- Roof of a quadcopter's body, and the seat for its battery.
- Datum: the controllers' centre in plan, X to the nose, Y to the left, mm.
- It rests on eight 6 mm standoffs, M3 screws from above: (115.5, ±19.5), (34.4, ±30.8), (−34.4, ±26.0), (−99.5, ±17).
- The battery weighs up to 1.5 kg and presses down with 84 N at full throttle. Straps 20 mm wide go round plate and battery and must not creep fore or aft.
- The battery's lead passes down to the controllers.
- A 19 mm wide camera hangs below, on an axis at X 103. It tilts 40° up and must see past the plate.
- Propellers sweep 254 mm circles about (119.8, ±178.7) and (−139.5, ±160.5).
- Pilots add small accessories on 5 mm holes.
- Quantity: 1,000 a year.

The camera decides the nose. I fork the plate back to X 79, so nothing lies over the lens, and each prong ends in a 4.5 mm radius ear on its standoff.

The battery decides the middle. The waist is 42.6 mm wide, with a sawtooth standing 3.2 mm out on each side of a 22 mm gap, so a 20 mm strap lies between the teeth and can't creep. The narrower tail takes a second strap between the standoffs, but that one has room to slide and doesn't locate the battery. An 11.5 × 10 mm window lets the lead through.

Slanted windows in two rows lighten the plate and leave diagonal ribs between them. Accessories get four ears and one middle hole, all 5 mm. The ears stay about 19 mm outside the front propeller circles.

It is routed from 2 mm carbon-epoxy sheet of at least 50 GPa, its fibres along and across the plate, and drilled in the same set-up. The plate spans 52 to 62 mm across and 69 mm lengthwise between the middle standoffs. Phenolic is too soft for that. Take the 84 N as spread along a 69 mm beam, 22 mm wide beside the windows: I = 22 × 2³ / 12 = 14.7 mm⁴, and at 7 GPa the sag is 5 × 84 × 69³ / (384 × 7,000 × 14.7) = 3.5 mm. The carbon sheet sags 0.5 mm by the same sum. How far it sags under 84 N is still to be tested. Carbon conducts and its routed edges are sharp, so they are sanded smooth where the straps and the battery's lead pass.

The model, in CadQuery:

```python
"""Top plate. Carries the battery; its four spare ears are for accessories."""

import math
import cadquery as cq

PLATE_T = 2  # carbon-epoxy sheet, at least 50 GPa in bending
M3_CLEAR = 3.2
CORNER_R = 1.3  # smallest inside corner of the plates
EAR = "ear"
SIDE_TURN, SIDE_SHIFT = 4, 2
ROOT_POST = (34.5, 28.5)
FRONT_POST, REAR_POST = (115.5, 19.5), (-99.5, 17)
POST_EAR_R = 5
END_EAR_R = 4.5
TOP_HALF, TAIL_HALF = 21.3, 17
FORK_CUT = [(79, 9.5, 14), (98.5, 23.5, 7)]
MOUNT_DIP = [(87.5, 23.5, 6), (74, 23.5, 7)]
FRONT_STRAP_BAY = [(60.5, TOP_HALF, 4), (39.5, TOP_HALF, CORNER_R)]
FRONT_STRAP_STOP = [(27, TOP_HALF, 7), (17, TOP_HALF, 2), (12, 24.8, 0.6), (10.5, TOP_HALF, CORNER_R)]
REAR_STRAP_STOP = [(-11.5, TOP_HALF, CORNER_R), (-13, 24.8, 0.6), (-18, TOP_HALF, 2), (-27, TOP_HALF, 7)]
REAR_STRAP_BAY = [(-41, TAIL_HALF, 7), (-83.5, TAIL_HALF, 3), (-89.5, REAR_POST[1] + END_EAR_R, 3)]
TOP_TAIL_CUT = (-87.5, 10.8, 10.5)
SMALL_VENTS = dict(first=-73, y=7.6, length=10.3, width=8.2, lean=8.2)
LARGE_VENTS = dict(first=-13, y=10.8, length=10.3, width=11.4, lean=11.4)
STRAP_SLOT = dict(first=51.5, y=13.7, length=18.5, width=6, lean=5)
VENT_PITCH, VENTS = 21.1, 3
LEAD_WINDOW = [(53, -5, 1.5), (64.5, -5, 1.5), (64.5, 5, 1.5), (53, 5, 1.5), (53, 1.8, 1.3), (56, 0, 1.5), (53, -1.8, 1.3)]
SHOULDER_WINDOW = [(67, 12, 1.5), (70.5, 6.8, 2.5), (77.5, 8, 3), (76.5, 20, 1.5)]
MOUNT_EARS, MOUNT_EAR_R, MOUNT_HOLE, MOUNT_MIDDLE = [(66.8, 32.8), (96.2, 28.5)], 6, 5, 71
SIDE = cq.Location((SIDE_SHIFT, 0, 0), (0, 0, 1), SIDE_TURN)


def on_body(along, out):
    """A place on the left side, in the plates' coordinates."""
    return (SIDE * cq.Location((along, out, 0))).toTuple()[0][:2]


def fore_and_aft(along, out):
    return [on_body(along, out), on_body(-along, out)]


def both_sides(places):
    return [(x, side * y) for x, y in places for side in (1, -1)]


FRONT_ROOT_POST, REAR_ROOT_POST = fore_and_aft(*ROOT_POST)
MIDDLE_POSTS = both_sides([FRONT_ROOT_POST, REAR_ROOT_POST])
FRONT_POSTS, REAR_POSTS = both_sides([FRONT_POST]), both_sides([REAR_POST])


def outline(nodes):
    """A plate inside nodes that run anticlockwise: corners (x, y, radius) and round ears (x, y, radius, EAR) about their centres."""
    runs = []
    for a, b in zip(nodes, nodes[1:] + nodes[:1]):
        ear_a, ear_b = (node[2] if EAR in node else 0 for node in (a, b))
        start, end = cq.Vector(*a[:2]), cq.Vector(*b[:2])
        span = end - start
        angle = math.atan2(span.y, span.x) + math.asin((ear_a - ear_b) / span.Length)
        way = cq.Vector(math.cos(angle), math.sin(angle))
        outward = cq.Vector(way.y, -way.x)
        runs.append([start + outward * ear_a, end + outward * ear_b, way])
    for node, before, after in zip(nodes, runs[-1:] + runs, runs):
        if EAR not in node:
            setback = node[2] * math.tan(before[2].getAngle(after[2]) / 2)
            before[1] -= before[2] * setback
            after[0] += after[2] * setback
    profile = cq.Workplane("XY").moveTo(runs[0][0].x, runs[0][0].y)
    for (start, end, way), after in zip(runs, runs[1:] + runs[:1]):
        assert (end - start).dot(way) > 0, f"radii too large near {start}"
        profile = profile.lineTo(end.x, end.y).tangentArcPoint((after[0].x, after[0].y), relative=False)
    return profile.close().extrude(PLATE_T)


def symmetric(half):
    """The nodes of the +Y half, from nose to tail, followed by their mirror image."""
    return half + [(x, -y, *rest) for x, y, *rest in reversed(half) if y]


def vents(count, first, y, length, width, lean):
    """A row of slanted windows on the +Y side."""
    corners = [((lean - length) / 2, -width / 2), ((lean + length) / 2, -width / 2), ((length - lean) / 2, width / 2), (-(length + lean) / 2, width / 2)]
    vent = outline([(*corner, CORNER_R) for corner in corners]).val()
    places = [(first + i * VENT_PITCH, y) for i in range(count)]
    return cq.Workplane("XY").pushPoints(places).eachpoint(lambda loc: vent.moved(loc)).combine()


fork = [*FORK_CUT, (*FRONT_POST, END_EAR_R, EAR), (*MOUNT_EARS[1], MOUNT_EAR_R, EAR), *MOUNT_DIP, (*MOUNT_EARS[0], MOUNT_EAR_R, EAR)]
waist = [*FRONT_STRAP_BAY, (*FRONT_ROOT_POST, POST_EAR_R, EAR), *FRONT_STRAP_STOP, *REAR_STRAP_STOP, (*REAR_ROOT_POST, POST_EAR_R, EAR)]
tail = [*REAR_STRAP_BAY, (*REAR_POST, END_EAR_R, EAR), TOP_TAIL_CUT]
plate = outline(symmetric(fork + waist + tail))
for windows in (vents(VENTS, **SMALL_VENTS), vents(VENTS, **LARGE_VENTS), vents(1, **STRAP_SLOT), outline(SHOULDER_WINDOW)):
    plate = plate.cut(windows).cut(windows.mirror("XZ"))
plate = plate.cut(outline(LEAD_WINDOW))
plate = (
    plate.faces(">Z")
    .workplane(origin=(0, 0, 0))
    .pushPoints(MIDDLE_POSTS + FRONT_POSTS + REAR_POSTS)
    .hole(M3_CLEAR)
    .pushPoints(both_sides(MOUNT_EARS) + [(MOUNT_MIDDLE, 0)])
    .hole(MOUNT_HOLE)
)

result = plate
```
